M6 bolts hold live parts of a welding head to flanges that must not become live. An insulating plate already lies between the faces; what is missing is insulation round each bolt.

- Arc voltage, up to about 113 V DC, with conductive dust about.
- The flange is 8 mm thick, the insulating plate behind it 3 mm. Both have 9 mm holes in line.
- Behind the plate is the live part, into which the bolt is screwed. The plate, and not this part, must take the clamping there.
- Under the bolt's head lies a washer of 12 mm, which is live too.
- The nearest wall of the flange is 9 mm from the bolt's axis.
- Clamping force: 2 kN per bolt.
- Six per machine, 1,800 a year.

The bolt needs a sleeve through the hole, and its washer needs an insulating seat, so both become one flanged bush. Phenolic laminate keeps its thickness under a bolt better than a soft plastic that creeps. It is turned from rod, which needs no mould.

The sleeve is 8.8 mm outside and 6.2 mm inside, so it slips into the 9 mm hole and over the bolt. It is 10.7 mm long: through the 8 mm flange and into the plate, but 0.3 mm short of the live part. There is no straight gap from bolt to flange, and at the live part the plate alone takes the clamping.

The head is 15 mm across and 2 mm thick. It stands 1.5 mm beyond the washer all round, so leakage must cross 3.5 mm of surface, and it still clears the wall at 9 mm. Under the washer, 2 kN gives about 25 MPa.

The model, in CadQuery:

```python
"""Insulating bush. Sleeves a live bolt through the flange and through the insulator behind it."""

import cadquery as cq

STUB_T = 8
INSULATOR_T = 3
BUSH_HOLE = 9

end = 0.3 - STUB_T - INSULATOR_T

# Flange
bush = cq.Workplane("XY").circle(15 / 2).extrude(2).faces("<Z").edges().chamfer(0.3)

# Sleeve and bolt hole
bush = (
    bush.faces("<Z")
    .workplane()
    .circle((BUSH_HOLE - 0.2) / 2)
    .extrude(-end)
    .faces("<Z")
    .workplane()
    .hole(6.2)
)

# Lead-in chamfers at both ends
result = bush.faces("<Z or >Z").edges().chamfer(0.3)
```
